A butterfly valve for food lines has a body of two identical halves, split across the pipe. Design one. Distances are from the pipe's axis unless stated.

- Rubber seat: 33.5 mm across and 18 mm wide, shared by both halves and squeezed 1 mm in total. Each side has a lip 1.2 mm high, from 26.5 to 33.5 mm diameter.
- An 11.9 mm stem crosses in the joint plane. Its 13.9 mm bushes lie at 25 to 30.75 mm on one side and 16.75 to 22.5 mm on the other.
- Beyond the second bush, a plug: 13.9 mm head to 25.6 mm, 12.6 mm shank to 33.6 mm.
- Pipe end: DIN 32676 ferrule, 50.5 mm, bore 22.1 mm, at most 40 mm from the joint.
- A handle housing straddles the closed pair: gap 20.1 mm, saddle at 34.4 mm round a 23 mm bore.
- 10 bar, proof 15 bar; hot cleaners; wetted Ra 0.8.
- Opens with hand tools.
- 10,000 a year.

Stainless 304 stands the cleaners. At 10,000 halves a year a forging pays, since turning from bar would cut away nearly two thirds of the steel. The neck behind the ferrule is an undercut for the dies, so it is turned.

The pocket is 8.5 mm deep: two make 17 mm for an 18 mm seat, and the faces meet metal to metal. A groove 2 mm deep takes the lip and leaves room for displaced rubber.

The flange is 10 mm thick, so the pair fits the 20.1 mm gap with 0.1 mm of play. The half-round stem channel is 12.7 mm across, with 14 mm recesses that trap the upper bush and the plug's head; 3 mm of steel remains behind them.

Four 5.3 mm holes on a 59.5 mm circle take M5 screws, 45 degrees off the stem. At 15 bar each carries 881 x 1.5 / 4 = 330 N. The half is 35 mm long, which leaves room behind the ferrule for the pipe clamp.

The part in CadQuery (millimetres):

```python
"""Body half. Pipe along Z from the joint face, stem channel along Y."""

from math import radians, tan
import cadquery as cq

EDGE = 0.3
LEAD_IN = 0.5
BORE = 22.1
FERRULE_D = 50.5
FERRULE_RIM, FERRULE_TAPER = 2.85, 20
GASKET_CIRCLE = 43.5
GASKET_R = 1.6  # half round, where the standard's groove has sloping flanks
HALF_LENGTH = 35  # half of face to face
BODY_D = 69
FLANGE = 10
BOSS_D = 48
BOSS_TOP = 13.5
BOSS_ROUND = 1.5
BOSS_ROOT = 0.8
NECK_D = 34
NECK_ROUND = 2.5
POCKET_DEPTH = 8.5
LIP_D = 26.5  # inner wall of the groove, which the seat's lip hooks over without play
LIP_GROOVE_DEPTH = 2
CHANNEL_D, CHANNEL_MOUTH, CHANNEL_ROUND = 14, 12.7, 1.6
SCREWS = 4
SCREW_CIRCLE = 59.5
SCREW_HOLE = 5.3  # ISO 273 fine, to line the halves up
SEAT_D = 33.5
PIVOT_END = 22.5
BUSH_LENGTH = PIVOT_END - SEAT_D / 2
TOP_BUSH = 25  # close under the handle, whose side load it takes
PLUG_HEAD = 3
RECESSES = [(-PIVOT_END - PLUG_HEAD, -LIP_D / 2), (TOP_BUSH + EDGE, TOP_BUSH + BUSH_LENGTH - EDGE)]


def corners(sketch, *points):
    """The sketch with its corners nearest to the points selected."""
    nearest = [cq.selectors.NearestToPointSelector((x, y, 0)) for x, y in points]
    return sketch.reset().vertices(sum(nearest[1:], nearest[0]))


slope = tan(radians(FERRULE_TAPER))
ferrule_back = HALF_LENGTH - FERRULE_RIM
mouth = (SEAT_D / 2, 0)
rim = [(BODY_D / 2, 0), (BODY_D / 2, FLANGE)]
boss = [(BOSS_D / 2, FLANGE), (BOSS_D / 2, BOSS_TOP)]
neck = [(NECK_D / 2, BOSS_TOP + slope * (BOSS_D - NECK_D) / 2),
        (NECK_D / 2, ferrule_back - slope * (FERRULE_D - NECK_D) / 2)]
ferrule = [(FERRULE_D / 2, ferrule_back), (FERRULE_D / 2, HALF_LENGTH)]
bore = [(BORE / 2, HALF_LENGTH), (BORE / 2, POCKET_DEPTH)]
lip = (LIP_D / 2, POCKET_DEPTH)
groove = [(LIP_D / 2, POCKET_DEPTH + LIP_GROOVE_DEPTH), (SEAT_D / 2, POCKET_DEPTH + LIP_GROOVE_DEPTH)]

section = cq.Sketch().polygon([mouth, *rim, *boss, *neck, *ferrule, *bore, lip, *groove, mouth])
section = corners(section, mouth).chamfer(LEAD_IN)
section = corners(section, *rim).chamfer(EDGE)
section = corners(section, boss[0]).fillet(BOSS_ROOT)
section = corners(section, boss[1]).fillet(BOSS_ROUND)
section = corners(section, *neck).fillet(NECK_ROUND)
section = corners(section, *ferrule, *bore).fillet(EDGE)
section = corners(section, lip).chamfer(EDGE)
section = section.reset().push([(GASKET_CIRCLE / 2, HALF_LENGTH)]).circle(GASKET_R, mode="s").reset()
half = cq.Workplane("XZ").placeSketch(section).revolve(360, (0, 0, 0), (0, 1, 0))

# Half-round stem channel, recessed for the bushes and the plug's head
half = half.cut(cq.Workplane("XZ").circle(CHANNEL_MOUTH / 2).extrude(BODY_D, both=True))
for low, high in RECESSES:
    recess = (
        cq.Workplane("XZ", origin=(0, high + CHANNEL_ROUND, 0))
        .circle(CHANNEL_D / 2)
        .extrude(high - low + 2 * CHANNEL_ROUND)
        .edges("%CIRCLE")
        .fillet(CHANNEL_ROUND)
    )
    half = half.cut(recess)

screw_holes = (
    cq.Workplane("XY")
    .polarArray(SCREW_CIRCLE / 2, 180 / SCREWS, 360, SCREWS)
    .circle(SCREW_HOLE / 2)
    .extrude(HALF_LENGTH)
)
result = half.cut(screw_holes)
```
